One shaft carries everything that turns in a servo motor. Distances run from its drive end: a clamp hub with a 19.03 mm bore reaches to 35 mm; a 6004 bearing (20 mm bore) sits from 42 to 54 mm and locates the shaft; a rotor pack and two balance rings, all 22 mm in bore, fill 59.5 to 100.5 mm; a 6202 bearing (15 mm bore) sits from 104.5 to 115.5 mm; a brake body with a 20 mm opening surrounds the shaft from 118 to 143.5 mm; the brake's hub, 12 mm bore with a 4 mm keyway, sits from 143.7 to 156 mm with a 0.5 mm shim at each end; and an encoder hub, 8 mm bore, covers 164 to 179 mm, held by a central M3 screw. Torque is 6 Nm, reversing, at up to 6,000 rpm. 2,000 shafts a year.

The load is light and the seats are many, so accuracy decides. C45 turns well and needs no hardening here. The shaft is turned between 60 degree centres, and the journals are ground on the same centres.

- A 26 mm collar is the largest diameter. From it the shaft steps down both ways, so each piece slides freely to its own seat.
- The front bearing is held between that collar and a circlip.
- The rotor seat is 22.03 mm and knurled. It grips thin laminations that have no keyway.
- Past the rear bearing the shaft is 14.5 mm, which clears the brake body by 2.75 mm all round and leaves a shoulder for the brake's shim.
- The brake hub has a key seat 2.5 mm deep and a circlip. On the 9.5 mm left over the key's floor, 6 Nm gives 16T/πd³ = 36 MPa.
- The 7.99 mm end is tapped M3 for the encoder.

The model, in CadQuery:

```python
"""Motor shaft. The seat of laminations and balance rings has a straight knurl, drawn plain"""

import math
import cadquery as cq

SHRINK = 0.03
JOURNAL = 0.01
EDGE, LEAD = 0.3, 0.5  # broken edge, lead-in
PITCH = {2.5: 0.45, 3: 0.5, 4: 0.7, 5: 0.8, 6: 1}
CORE = {2.5: 2.05, 3: 2.5, 4: 3.3, 5: 4.2, 6: 5}
BEARING = {6000: (10, 26, 8), 6004: (20, 42, 12), 6005: (25, 47, 12), 6202: (15, 35, 11), 6204: (20, 47, 14), 6804: (20, 32, 7)}
SHAFT_CLIP = {12: (11.5, 1, 1.8, 3.3), 20: (19, 1.2, 2.6, 4), 25: (23.9, 1.2, 3, 4.4)}  # DIN 471: groove, thickness, back, lug
CLIP_PLAY = 0.1  # of a circlip in its groove; the brake's circlip bears on the far flank, and a shim fills the play
KEY_W = 4
KEY_L = 10
KEY_SEAT = 2.5
CENTRE_D = 4  # 60 degree centre holes
FRONT_L = 22.5
STACK_L = 35
SHIELD_L = 17.5
MOTOR_X = 70
STACK_X = MOTOR_X + FRONT_L
SHIELD_X = STACK_X + STACK_L
HOUSING_X = SHIELD_X + SHIELD_L
FRONT_BEARING_Z = 2
REAR_BEARING_Z = 7
SPIGOT_L = 4.5
ROTOR_SEAT = 22
BALANCE_T = 3
BRAKE_L = 24
BRAKE_GAP = 0.2
ARMATURE_L, ARMATURE_SEAT = 12.3, 12
GAP_SHIM_T = 0.5
BRAKE_X = HOUSING_X + SPIGOT_L
ARMATURE_X = BRAKE_X + BRAKE_L + BRAKE_GAP
ENCODER_SEAT = 8
SHAFT_D, SHAFT_OUT, SHAFT_END_X = 19, 40, 209
SHAFT_X = MOTOR_X - SHAFT_OUT
SHAFT_L = SHAFT_END_X - SHAFT_X
SHAFT_FRONT = SHAFT_OUT + FRONT_BEARING_Z
SHAFT_REAR = SHIELD_X + REAR_BEARING_Z - SHAFT_X
SHAFT_BRAKE = ARMATURE_X - SHAFT_X
SHAFT_KEY_Z = SHAFT_BRAKE + ARMATURE_L / 2
SHAFT_TAP = 9
SHAFT_ROWS = [(SHAFT_D, SHAFT_OUT - 1, 1), (20 + JOURNAL, SHAFT_FRONT + BEARING[6004][2], EDGE), (26, STACK_X - BALANCE_T - SHAFT_X, EDGE),
              (ROTOR_SEAT + SHRINK, SHIELD_X + BALANCE_T + LEAD - SHAFT_X, LEAD), (19, SHAFT_REAR, EDGE), (15 + JOURNAL, SHAFT_REAR + BEARING[6202][2] + 1, EDGE),
              (14.5, SHAFT_BRAKE - GAP_SHIM_T, 0), (ARMATURE_SEAT - JOURNAL, SHAFT_BRAKE + ARMATURE_L + 3.5, EDGE), (ENCODER_SEAT - JOURNAL, SHAFT_L, LEAD)]


def slope(height, angle):
    return height * math.tan(math.radians(angle))


def contour(rows):
    """The (r, z) corners of a stepped outside from z = 0, with its outer corners chamfered; a low step is all chamfer."""
    points = []
    for k, (d, z1, c) in enumerate(rows):
        r, z0 = d / 2, rows[k - 1][1] if k else 0
        steps = [(d - rows[j][0]) / 2 if 0 <= j < len(rows) else d for j in (k - 1, k + 1)]
        first, last = [0 if not c or step <= 0 else c if step > c + 0.25 else step for step in steps]
        points += [(r - first, z0), (r, z0 + first), (r, z1 - last), (r - last, z1)]
    return [p for p, before in zip(points, [None, *points]) if not before or math.dist(p, before) > 1e-6]


def turned(rows):
    points = contour(rows) + [(0, rows[-1][1]), (0, 0)]
    return cq.Workplane("XZ").polyline(points).close().revolve(360, (0, 0), (0, 1))


def band(d0, d1, z, width):
    """A plain ring or groove."""
    return cq.Workplane("XY", origin=(0, 0, z)).circle(d1 / 2).circle(d0 / 2).extrude(width)


def keyseat(shaft_d, z):
    """A DIN 6885 A seat on the +x side of a shaft, from its floor."""
    return cq.Workplane("YZ", origin=(shaft_d / 2 - KEY_SEAT, 0, z)).slot2D(KEY_L, KEY_W, 90).extrude(KEY_W)


SHAFT_GROOVES = [(20, SHAFT_FRONT - SHAFT_CLIP[20][1] - CLIP_PLAY), (ARMATURE_SEAT, SHAFT_BRAKE + ARMATURE_L + GAP_SHIM_T - CLIP_PLAY)]

shaft = turned(SHAFT_ROWS)
for size, z in SHAFT_GROOVES:
    shaft = shaft.cut(band(SHAFT_CLIP[size][0], size + 1, z, SHAFT_CLIP[size][1] + CLIP_PLAY))
shaft = shaft.cut(keyseat(ARMATURE_SEAT, SHAFT_KEY_Z))
shaft = shaft.cut(cq.Workplane(obj=cq.Solid.makeCone(CENTRE_D / 2, 0, CENTRE_D / 2 / slope(1, 30))))

# A blind thread, drilled some pitches deeper
shaft = (
    shaft.faces(">Z").workplane(origin=(0, 0, SHAFT_L))
    .cskHole(3, CENTRE_D, 60, depth=SHAFT_TAP)
    .faces(">Z").workplane(origin=(0, 0, SHAFT_L))
    .hole(CORE[3], SHAFT_TAP + 3 * PITCH[3])
)

result = shaft
```
